This part joins a carbon tube to the body of a camera drone. The same part serves arms and landing legs. Measure along the tube from the part's inner end.

- Tube: 25 mm outside, 23 inside. It must not be drilled. Cables run through it, and a rubber bush for a 23 mm hole closes the inner end.
- Two flat side plates, 5 mm thick, with faces 30 mm apart, reach 30 mm along the part. Each has 3.4 mm screw holes at 3 mm along and +13.5 across, and at 23 along and -13.5 across. Holes reamed to 3.1 for 3 mm dowels lie on the opposite diagonal.
- Height between the body's plates: 40 mm.
- Worst load: a hard landing bends the joint with 8.6 N m, in the plane of the side plates, at 13 mm along.
- Dry outdoor use; 1,600 needed a year.

Since the tube may not be drilled, I bond it. The part is 57 mm long. A 2 mm lip stops the tube and holds the cable bush, which leaves 55 mm of bond in a 25.2 mm bore, with a mean 0.1 mm of epoxy round the tube. I brush the epoxy on the tube and in the bore, push the tube home with a twist and wipe the 23 mm hole clean for the bush. Fed in through the collar, the epoxy would run out at the mouth, 8 mm away, and leave much of the inner 47 mm dry. A set screw in the collar's M3 thread holds the tube while it cures. It presses the tube toward the far wall, so 0.05 mm glass beads in the epoxy keep a film there.

I turn it from 6061-T6 tube and mill two flanges, 34 by 30 mm and 6 thick, in one set-up so that they lie in line. Only the flanges touch the side plates: the neck between and beyond them is 28 mm across and clears each plate by 1 mm.

Each flange side has one M3 thread and one dowel hole, reamed to 2.98 for a press fit. If the four dowels took the whole 8.6 N m, each would carry about 130 N. The neck, with a 1.4 mm wall, sees about 12 MPa.

CAD program (build123d, mm):

```python
"""Root sleeve."""

from build123d import *

PITCH = {2: 0.4, 2.5: 0.45, 3: 0.5, 6: 1}
TUBE_D, TUBE_WALL = 25, 1
SLEEVE_D = 30
SLEEVE_L = 57
SLEEVE_BORE = 25.2
SLEEVE_LIP, SLEEVE_NECK, SLEEVE_NECK_L = 2, 28, 31
FLANGE_H, FLANGE_T, FLANGE_CORNER, FLANGE_AT = 34, 6, 1.5, (3, 23)  # two flanges seat on the side plates; their middles from the sleeve's inner end
ROOT_PITCH = 27
ROOT_THREAD = 6
DOWEL_L = 10
DOWEL_SEAT = 2.98
COLLAR_SCREW = 49  # a set screw in this thread holds the tube while the epoxy cures
CHEEK_T = 5
BASE = (Align.CENTER, Align.CENTER, Align.MIN)
UP = (0, 0, 1)
SIDES = (1, -1)


def hole(at, along, d, depth):
    return {"at": list(at), "along": list(along), "d": d, "depth": depth}


def tapped(at, along, m, depth):
    """A thread of that depth, in a hole that is drilled three pitches deeper."""
    return {**hole(at, along, round(m - PITCH[m], 2), depth + 3 * PITCH[m]), "tap": m, "tap_depth": depth}


def drill(holes):
    """Cuts the holes from the piece that is being built."""
    for h in holes:
        with Locations(Plane(tuple(h["at"]), z_dir=tuple(h["along"]))):
            Cylinder(h["d"] / 2, h["depth"], align=BASE, mode=Mode.SUBTRACT)
            if "tap" in h:
                Cylinder(h["tap"] / 2, h["tap_depth"], align=BASE, mode=Mode.SUBTRACT)


ROOT_SCREWS, ROOT_DOWELS = [[(way * s * ROOT_PITCH / 2, z) for s, z in zip(SIDES, FLANGE_AT)] for way in SIDES]  # across and along the sleeve


def reamed(holes):
    return [{**h, "reamed": True} for h in holes]


SLEEVE_HOLES = [
    *[tapped((x, s * SLEEVE_D / 2, z), (0, -s, 0), 3, ROOT_THREAD) for s in SIDES for x, z in ROOT_SCREWS],
    *reamed(hole((x, s * SLEEVE_D / 2, z), (0, -s, 0), DOWEL_SEAT, DOWEL_L - CHEEK_T + 1) for s in SIDES for x, z in ROOT_DOWELS),
    tapped((0, -SLEEVE_D / 2, COLLAR_SCREW), (0, 1, 0), 3, 4)]

with BuildPart() as sleeve:
    Cylinder(SLEEVE_NECK / 2, SLEEVE_NECK_L, align=BASE)
    with Locations((0, 0, SLEEVE_NECK_L)):
        Cylinder(SLEEVE_D / 2, SLEEVE_L - SLEEVE_NECK_L, align=BASE)
    with BuildSketch(*[Plane.XY.offset(z) for z in FLANGE_AT]):
        RectangleRounded(FLANGE_H, SLEEVE_D, FLANGE_CORNER)
    extrude(amount=FLANGE_T / 2, both=True)
    drill([hole((0, 0, 0), UP, TUBE_D - 2 * TUBE_WALL, SLEEVE_L), hole((0, 0, SLEEVE_LIP), UP, SLEEVE_BORE, SLEEVE_L)])
    chamfer(sleeve.edges().group_by(Axis.Z)[-1], 0.5)
    drill(SLEEVE_HOLES)

result = sleeve.part
```
